- Carries a servo motor's torque to the large gear that turns a robot's column.
- Large gear: spur, module 3, 92 teeth, 20°, 30 mm wide, case-hardened. Its axis is 172.5 mm from the motor's.
- Motor shaft: 35 mm, with its shoulder 8 mm from the motor's face and its end 79 mm from it. Key 10 x 8, 50 long, starting 8 mm from the end. M12 thread in the end.
- The large gear's teeth begin 83 mm from the motor's face and run back toward it.
- The part turns in a well of 92 mm diameter.
- Torque 95 N m at peak, reversing; 3,000 rpm in use. Grease lubrication.
- Positioning drive: little backlash, and the teeth must last the robot's life.
- 300 a year.

The centre distance fixes the teeth: 2 x 172.5 / 3 − 92 = 23, which gives 4:1. Tip diameter is 75 mm, clear of the well.

From the shaft's shoulder to the far face of the large gear is 75 mm, so that is the length. It overhangs the shaft by 4 mm, which lets an end screw and washer pull it against the shoulder. The teeth are 34 mm wide and cover the mating gear's 30 mm.

Behind them the hub is 58 mm, under the root diameter of 61.5, so the hob runs out freely. Over the keyway it still has 8 mm of metal.

At peak the teeth carry 95 / 0.0345 = 2,750 N, reversing for years, so I use 16MnCr5, case-hardened. The keyway is broached right through. Bore and tooth flanks are ground after hardening, to run true, and the teeth are thinned by 0.1 mm for backlash.

CAD program (CadQuery, mm):

```python
"""Waist pinion."""

import math
import cadquery as cq

# 9 kW, 38 N m
SHAFT, SHAFT_LENGTH, COLLAR = 35, 79, 8
KEY, KEY_HEIGHT = 10, 8

MODULE, PINION, WIDTH, HUB = 3, 23, 30, 58
BACKLASH = 0.1


def polar(radius, angle):
    return radius * math.cos(math.radians(angle)), radius * math.sin(math.radians(angle))


def tooth_gaps(module, teeth, z0, z1):
    """Involute gaps of 20 degrees; a tooth stands on +x."""
    pitch = module * teeth / 2
    base, root, tip = pitch * math.cos(math.radians(20)), pitch - 1.25 * module, pitch + module + 0.5
    roll = lambda r: math.degrees(math.sqrt(max(r / base, 1) ** 2 - 1) - math.acos(min(base / r, 1)))
    half = lambda r: 90 / teeth + math.degrees(BACKLASH / 2 / pitch) + roll(r) - roll(pitch)
    radii = [base + (tip - base) * k / 5 for k in range(6)]
    left = [polar(r, half(r)) for r in radii]
    right = [polar(r, -half(r)) for r in reversed(radii)]
    one = (
        cq.Workplane("XY", origin=(0, 0, z0))
        .moveTo(*polar(root, half(root)))
        .lineTo(*left[0])
        .spline(left[1:], includeCurrent=True)
        .lineTo(*right[0])
        .spline(right[1:], includeCurrent=True)
        .lineTo(*polar(root, -half(root)))
        .close()
        .extrude(z1 - z0)
        .val()
    )
    return cq.Compound.makeCompound(
        [one.rotate((0, 0, 0), (0, 0, 1), 360 * (k + 0.5) / teeth) for k in range(teeth)]
    )


def pinion_section(tip, width, length):
    """z = 0 is the toothed end, which stands 4 beyond the motor's shaft."""
    outside = [
        (tip - 1, 0),
        (tip, 0.5),
        (tip, width - 0.5),
        (tip - 1, width),
        (HUB, width),
        (HUB, length - 1),
        (HUB - 2, length),
    ]
    inside = [(SHAFT, 0), (SHAFT, length - 1), (SHAFT + 2, length)]
    return [(d / 2, z) for d, z in outside + inside[::-1]]


length = SHAFT_LENGTH - COLLAR + 4
keyway_top = SHAFT / 2 + 0.4 * KEY_HEIGHT + 0.2

section = pinion_section(MODULE * (PINION + 2), WIDTH + 4, length)
keyway = cq.Workplane("XY").box(keyway_top, KEY, length, centered=(False, True, False))

result = (
    cq.Workplane("XZ")
    .polyline(section)
    .close()
    .revolve(360, (0, 0), (0, 1))
    .cut(keyway)
    .cut(tooth_gaps(MODULE, PINION, -1, WIDTH + 5))
)
```
